A robot's upper arm is an aluminium tube, and its lower end must plug into the shoulder's housing. This part makes that connection. Lengths in mm are from the housing's mouth, positive into the tube.

- Housing: socket 150 in bore, 20 deep. Twenty radial M5 screws and two opposite 6 mm dowels enter at −9. Outside, its seat for a rubber cover is 165 in diameter, and the cover runs on to +5.
- Tube: 139.7 outside, starts at +5, bored to 132.7 for a depth of 42, with two opposite 4 mm reamed holes at +25.
- Cables and an air hose pass through the middle.
- Load: 1140 N m of bending at the shoulder's peak.
- The joint to the housing is taken apart for service, the one to the tube never.
- Light weight matters.
- 100 a year.

Bending decides the length of the bond. Over 40 mm at a radius of 66 mm the adhesive sees about 1140 N m / (π × 66² × 40 mm³) = 2 MPa at its worst line, which is low for a structural adhesive. The plug is 132.5 mm across, so the glue has a gap of 0.1 mm a side. Two pins keep the angle while it cures and back it up afterwards.

On the other side, a 149.94 mm spigot enters the socket. Its wall is 11 mm thick to give the M5 screws their thread; each carries about 4 × 1140 / (20 × 0.15) = 1.5 kN. The spigot ends 0.5 mm short of the socket's bottom, so the collar seats on the mouth. That collar is 5 mm thick and 165 mm across, and continues the cover's seat.

Behind the collar the plug's wall is only 4 mm. I turn the part from thick-walled 6061-T6 tube, which leaves the middle open for the cables with little waste.

CAD program (build123d, mm):

```python
"""Shoulder tube end."""

from dataclasses import dataclass, replace
from functools import cache
from math import cos, radians, sin
from build123d import *

PITCH = {2.5: 0.45, 3: 0.5, 4: 0.7, 5: 0.8, 6: 1.0, 8: 1.25, 10: 1.5, 12: 1.75, 16: 2.0}
TAP_DRILL = {2.5: 2.05, 3: 2.5, 4: 3.3, 5: 4.2, 6: 5.0, 8: 6.8, 10: 8.5, 12: 10.2, 16: 14.0}
DRILL_POINT = 0.3  # height of a 118 degree point over the diameter
LEAD_IN = 0.5
SOCKET_PLAY = 0.06  # of a link's spigot in its socket
BOND = 0.1  # play of a bonded seat


@dataclass(frozen=True)
class Drilling:
    """A hole from its mouth along a direction. m: tapped, `depth` of thread. sink: countersink. bore: counterbore (diameter, depth)."""

    at: tuple
    along: tuple
    d: float
    depth: float
    m: float = 0
    pitch: float = 0
    blind: bool = False
    sink: float = 0
    bore: tuple = ()
    reamed: bool = False


def tapped(at, along, m, depth, blind=True, **more):
    return Drilling(tuple(at), tuple(along), TAP_DRILL[m], depth, m, PITCH[m], blind, **more)


def drilled_depth(hole):
    return hole.depth + 3 * hole.pitch * hole.blind


def drill(holes):
    """Cuts the holes from the part that is being built."""
    cutters = []
    for hole in holes:
        r, end = (hole.m or hole.d) / 2, drilled_depth(hole)
        if hole.sink and hole.bore:
            wide, seat = hole.bore
            side = [(wide / 2, 0), (wide / 2, seat - DRILL_POINT * (wide - hole.sink)), (hole.sink / 2, seat), (r, seat + hole.sink / 2 - r)]
        elif hole.sink:
            side = [(hole.sink / 2 + LEAD_IN, -LEAD_IN), (r, hole.sink / 2 - r)]
        elif hole.bore:
            side = [(hole.bore[0] / 2, 0), (hole.bore[0] / 2, hole.bore[1]), (r, hole.bore[1])]
        else:
            side = [(r, 0)]
        side.append((r, hole.depth))
        if hole.m and hole.blind:
            side += [(hole.d / 2, hole.depth), (hole.d / 2, end)]
        outline = [(0, side[0][1]), *side, (0, end + DRILL_POINT * hole.d * hole.blind)]
        cutters.append(Plane(hole.at, z_dir=hole.along).location * Solid.revolve(section(outline), 360, Axis.Z))
    add(cutters, mode=Mode.SUBTRACT)


def polar(r, angle, z=0):
    return (r * cos(radians(angle)), r * sin(radians(angle)), z)


def circle_of(count, diameter, z, start=0):
    return [polar(diameter / 2, start + k * 360 / count, z) for k in range(count)]


def section(points):
    """Half section of a round piece, from (radius, z) corners."""
    return Face(Wire.make_polygon([(r, 0, z) for r, z in points]))


UPPER_ARM = 825
BOARD = 1.6
HOLDER = 2.5


@dataclass(frozen=True)
class Port:
    """The socket at the end of a link. It takes a spigot, which two reamed dowels clock and radial screws hold, all under a rubber band"""

    outer: float
    socket: float
    depth: float
    band: float
    rebate: float
    rim: float  # wall of the spigot
    m: float
    count: int
    length: float  # of its screws and dowels
    inset: float  # from the mouth to their axes
    dowel: float


BASE_PORT = Port(182, 164, 20, 16, 179, 11, 5, 20, 16, 9, 6)
SHOULDER_PORT = Port(168, 150, 20, 16, 165, 11, 5, 20, 16, 9, 6)
ELBOW_PORT = Port(147, 131, 17, 14, 144, 10, 4, 16, 16, 8, 5)


@dataclass(frozen=True)
class Tail:
    """Rotor shaft, brake, encoders and board behind the gear. The two larger joints share them"""

    shaft_bore: float
    pilot: float
    flange: float
    flange_width: float
    cam_circle: float
    cam_m: float
    cam_screw: float
    seal: tuple  # bore, outside, width
    front_bearing: tuple  # bore, outer diameter of the inner ring, outside, width
    rear_bearing: tuple
    retainer: float  # circle of the screws that clamp the front bearing
    rotor_seat: float
    end: float
    flats: float
    tube: float
    tube_bore: float
    tube_seal: tuple  # between the shaft's front and the cable tube: outside, width
    tube_bearing: tuple  # carries the cable tube behind the shaft's end
    brake: float
    brake_width: float
    brake_m: float
    brake_screw: float
    posts: float  # circle of the standoffs and the brake's screws
    encoder: float
    board: float
    board_hole: float
    standoffs: tuple  # under the encoder reader, the drive board and the cable plate
    lead: float  # each of the motor's three leads
    notch: float  # in the motor carrier, for those leads


BIG_TAIL = Tail(26.5, 38, 62, 4, 53, 4, 12, (43, 49, 4), (40, 43.8, 52, 7), (35, 38.8, 47, 7), 61, 38, 34, 32, 25, 23, (32, 4), (25, 27.4, 32, 4), 104, 20, 4, 25, 92, 66, 110, 29, (8, 10, 20), 3.2, 12)
HEAT_PLATE = 4.76
HEAT_GAP = 1.6


@dataclass(frozen=True)
class Drive:
    """One size of joint. z runs from the housing's front face to its cap, x into its branch."""

    barrel: float
    wall: float
    centre: float  # front face to the branch's axis
    reach: float  # axis to the branch's mouth
    seam: float  # where the cap's slanted seam crosses the axis
    top: float
    crown: float  # width of the cap's rounded edge
    blend: float
    branch: Port
    output: Port
    tail: Tail
    bore: float
    throat: float
    land: float
    web: float
    bearing_z: float
    bearing: tuple  # bore, raceway, width
    m: float
    outer_bolts: tuple  # count, circle, length
    inner_bolts: tuple
    boss: tuple  # flexspline: diameter, width, thread, pilot bore
    boss_bolts: tuple
    cup: float
    spline: float
    plates: tuple  # thickness of the front flange and of the carrier's flange
    carrier: float
    stator: tuple  # outside, bore, from, to
    ratio: int
    rated: float
    peak: float
    speed: float
    cooled: bool = False  # a plate leads its board's heat into the housing

    @property
    def spline_z(self):
        return self.bearing_z + self.bearing[2]

    @property
    def gear_end(self):
        return self.spline_z + self.spline

    @property
    def shoulder(self):
        return self.gear_end + sum(self.plates)

    @property
    def throat_end(self):
        return self.shoulder + 4.2 * self.m

    @property
    def boss_z(self):
        return self.bearing_z + self.m / 2

    @property
    def seal_z(self):
        return self.gear_end + self.tail.flange_width + self.tail.cam_m + 1

    @property
    def front_bearing_z(self):
        return self.seal_z + self.tail.seal[2] + 1

    @property
    def rotor_z(self):
        return self.front_bearing_z + self.tail.front_bearing[3]

    @property
    def floor(self):
        return self.stator[3] + 2

    @property
    def back(self):
        return self.floor + 10

    @property
    def levels(self):
        """Rear face of the brake; undersides of the encoder reader, the drive board and the cable plate."""
        brake, standoffs = self.back + self.tail.brake_width, self.tail.standoffs
        reader = brake + standoffs[0] + HOLDER
        return brake, reader, reader + standoffs[1] + BOARD, reader + sum(standoffs[1:]) + 2 * BOARD

    @property
    def holder_z(self):
        return self.levels[1] - HOLDER

    @property
    def heat_z(self):
        """Underside of the heat plate."""
        return self.levels[2] - HEAT_GAP - HEAT_PLATE


LARGE = Drive(
    barrel=188, wall=6, centre=112, reach=112, seam=178, top=237, crown=30, blend=10, branch=BASE_PORT, output=BASE_PORT, tail=BIG_TAIL,
    bore=174, throat=144, land=160, web=4, bearing_z=8, bearing=(120, 143.5, 28), m=6, outer_bolts=(10, 160, 70), inner_bolts=(8, 131, 25),
    boss=(72, 15, 12, 34), boss_bolts=(8, 54, 30), cup=116, spline=19, plates=(8, 8), carrier=126, stator=(115, 72, 77, 145),
    ratio=160, rated=750, peak=1140, speed=120, cooled=True)
SHOULDER = replace(LARGE, branch=SHOULDER_PORT)
MEDIUM = Drive(
    barrel=152, wall=5.5, centre=92, reach=92, seam=146, top=196, crown=24, blend=8, branch=ELBOW_PORT, output=ELBOW_PORT, tail=BIG_TAIL,
    bore=138, throat=112, land=125, web=3, bearing_z=7, bearing=(87, 108.5, 22), m=5, outer_bolts=(10, 125, 55), inner_bolts=(6, 97, 20),
    boss=(59, 13, 8, 32), boss_bolts=(8, 46, 25), cup=83, spline=14, plates=(7, 6), carrier=104, stator=(95, 63, 68, 104),
    ratio=120, rated=281, peak=459, speed=150)


def radial(port, plane, diameter, dowels=False):
    """(place, inward direction) of a port's screws, or of its two dowels, on that diameter."""
    count, start = (2, 0) if dowels else (port.count, 180 / port.count)
    axis = plane.from_local_coords((0, 0, -port.inset))
    spots = [plane.from_local_coords(p) for p in circle_of(count, diameter, -port.inset, start)]
    return [(tuple(p), tuple((axis - p).normalized())) for p in spots]


def dowel_holes(port, plane, diameter, depth):
    return [Drilling(at, way, port.dowel, depth, reamed=True) for at, way in radial(port, plane, diameter, True)]


def spigot_holes(port, plane):
    return [tapped(at, way, port.m, port.rim + 1, blind=False) for at, way in radial(port, plane, port.socket)] + dowel_holes(port, plane, port.socket, port.rim + 1)


@dataclass(frozen=True)
class Tube:
    d: float
    wall: float
    span: float  # between the mouths of its two sockets
    collar: float
    plug: float  # bonded length
    seat: float  # both ends are ground to this bore


UPPER_TUBE = Tube(139.7, 4, UPPER_ARM - SHOULDER.reach - MEDIUM.reach, 5, 40, 132.7)
TUBE_PIN = (4, 8)  # two at each end, flush: they clock the end and back up its bond


def pin_holes(tube, diameter, z):
    return [Drilling((k * diameter / 2, 0, z), (-k, 0, 0), TUBE_PIN[0], tube.wall + 2, reamed=True) for k in (-1, 1)]


def tube_end_profile(tube, port):
    c, r, front = LEAD_IN, (port.socket - SOCKET_PLAY) / 2, 0.5 - port.depth
    plug, end = tube.seat / 2 - BOND, tube.collar + tube.plug
    inner = [(plug - 4, 2), (r - port.rim, -1)] if r - port.rim > plug - 4 else [(r - port.rim, tube.collar)]
    rear = [(plug - 4, end)] if r - port.rim > plug - 4 else [(plug - 3, end), (plug - 3, tube.collar + 5)]
    return [*inner, (r - port.rim, front), (r - c, front), (r, front + c), (r, 0), (port.rebate / 2, 0), (port.rebate / 2, tube.collar),
            (plug, tube.collar), (plug, end - 1), (plug - 0.6, end), *rear]


def tube_end_holes(tube, port):
    return spigot_holes(port, Plane.XY) + pin_holes(tube, tube.seat, tube.collar + tube.plug / 2)


@cache
def make_tube_end(tube, port):
    """Bonded and pinned into the tube; its spigot goes into the housing"""
    with BuildPart() as end:
        revolve(section(tube_end_profile(tube, port)), Axis.Z)
        drill(tube_end_holes(tube, port))
    return end.part


result = make_tube_end(UPPER_TUBE, SHOULDER_PORT)
```
